Vacuum of up to 85 kPa below ambient has to pass from a fixed tube into the lower end of a spin coater's spindle, and any resist or solvent sucked down the spindle must drain away by the same tube. The part hangs under a pulley case, 88 mm outside and 60 bore, which the belt leaves toward -y; below the case's lower face the spindle's 10 mm tail reaches 14 down and turns at 6000 rpm in a 10 x 22 x 7 lip seal whose top lies 3 down, and a 25 mm lock nut turns just above that face. An 8 mm tube on a G1/8 fitting leaves 17 down, 20 degrees from +x toward -y, and falls to a trap; the base plate lies 67 down, and the part must drop clear of the tail for a new seal; 40 a year are made.

The seal must sit true to the spindle, so the 59.96 spigot that centres the collar in the case and the 22 mm seal seat are turned in one holding. The material is 6061.

Under the seal is a chamber 16 across, with its floor 5 mm below the tail. The 6 mm outlet is drilled so low that it cuts 1 mm into that floor, as a gutter from the middle outward. Liquid runs off by it. The fitting gets a 16 mm flat, because its ring can't seal on a round wall.

Above the seal a 40 mm well leaves room for the lock nut. Three M5 threads at radius 38 lie under the case's wall, at 0, 90 and 180 degrees; a fourth would stand in the belt's way.

The collar ends 26 down. That leaves 41 to the base, and it is clear of the tail after a drop of 17.

CAD program (build123d, mm):

```python
"""Vacuum collar. Hangs under the pulley case at z = 0. The spindle ends in its chamber, under the seal, and what is sucked in runs off to the trap by a gutter in the floor."""

import math
from build123d import *

G18, G18_PITCH, G18_DEPTH = 9.73, 0.907, 8  # ISO 228 G1/8
SPOT_D, SPOT_DEPTH = 16, 1
PITCH = {3: 0.5, 4: 0.7, 5: 0.8, 6: 1, 8: 1.25, G18: G18_PITCH, 10: 1.5, 12: 1, 14: 1}
DRILL_ANGLE = 140
FALL_BORE = 6
HOUSING_D = 60
SPIGOT_PLAY = 0.04
COLLAR_D, COLLAR_Z, COLLAR_FLOOR, COLLAR_TOP, COLLAR_SPIGOT, COLLAR_WELL_D = 88, 66, 89, 92, 3, 40
COLLAR_SCREWS, COLLAR_THREAD_L = [(38, 0), (0, 38), (-38, 0)], 14
VACUUM_Z = 75
VACUUM_ANGLE = -20
COLLAR_BORE = 16
SEAL_OD = 22
SEAL_W = 7
SEAL_Z, SUMP_Z = COLLAR_FLOOR - SEAL_W, VACUUM_Z - 2
DOWN = (Align.CENTER, Align.CENTER, Align.MAX)
PX = (1, 0, 0)
PY = (0, 1, 0)
PZ = (0, 0, 1)
CUT = Mode.SUBTRACT


def at(x, y, z, way=PZ, x_dir=None):
    """A place whose z axis points along way."""
    return Plane((x, y, z), x_dir=x_dir or (PY if way[0] else PX), z_dir=way).location


def outline(points, plane=Plane.XY):
    """A closed outline; a third number rounds that corner."""
    with BuildSketch(plane) as sketch:
        Polygon(*[p[:2] for p in points], align=None)
        for x, y, radius in (p for p in points if len(p) > 2):
            fillet(sketch.vertices().sort_by_distance((x, y, 0))[0], radius)
    return sketch.sketch


def section(points):
    """A half section (r, z) to revolve about z."""
    return outline(points, Plane.XZ)


def drill(places, d, depth):
    """Holes that go in at each place, against its z axis."""
    with Locations(*places):
        Cylinder(d / 2, depth, align=DOWN, mode=CUT)


def drill_point(d):
    return d / 2 / math.tan(math.radians(DRILL_ANGLE / 2))


def core_size(d, pitch=None):
    return round(d - (pitch or PITCH[d]), 1)


def blind(places, d, depth):
    """Holes that end in the drill's point."""
    drill(places, d, depth)
    with Locations(*[place * Pos(0, 0, -depth) for place in places]):
        Cone(0, d / 2, drill_point(d), align=DOWN, mode=CUT)


def tap(places, d, depth):
    """Blind threads, drilled three pitches deeper."""
    drill(places, d, depth)
    blind(places, core_size(d), depth + 3 * PITCH[d])


def spot_face(place):
    """A flat seat in a round wall for the sealing ring of a fitting."""
    drill([place * Pos(0, 0, SPOT_DEPTH)], SPOT_D, SPOT_DEPTH)


def level(points, z, way=PZ):
    return [at(x, y, z, way) for x, y in points]


VACUUM_PORT = Rot(0, 0, VACUUM_ANGLE) * at(COLLAR_D / 2 - SPOT_DEPTH, 0, VACUUM_Z - COLLAR_TOP, PX)

with BuildPart() as part:
    spigot, rim, seat, top = (HOUSING_D - SPIGOT_PLAY) / 2, COLLAR_D / 2, SEAL_OD / 2, COLLAR_TOP + COLLAR_SPIGOT
    outside = [(COLLAR_WELL_D / 2, top), (spigot - 0.5, top), (spigot, top - 0.5), (spigot, COLLAR_TOP), (rim, COLLAR_TOP), (rim, COLLAR_Z + 0.5), (rim - 0.5, COLLAR_Z), (0, COLLAR_Z)]
    inside = [(0, SUMP_Z), (COLLAR_BORE / 2, SUMP_Z), (COLLAR_BORE / 2, SEAL_Z), (seat, SEAL_Z), (seat, COLLAR_FLOOR - 1), (seat + 0.5, COLLAR_FLOOR), (COLLAR_WELL_D / 2, COLLAR_FLOOR)]
    revolve(section([(r, z - COLLAR_TOP) for r, z in outside + inside]))
    tap(level(COLLAR_SCREWS, 0), 5, COLLAR_THREAD_L)
    spot_face(VACUUM_PORT)
    tap([VACUUM_PORT], G18, G18_DEPTH)
    blind([VACUUM_PORT], FALL_BORE, COLLAR_D / 2)

result = part.part
```
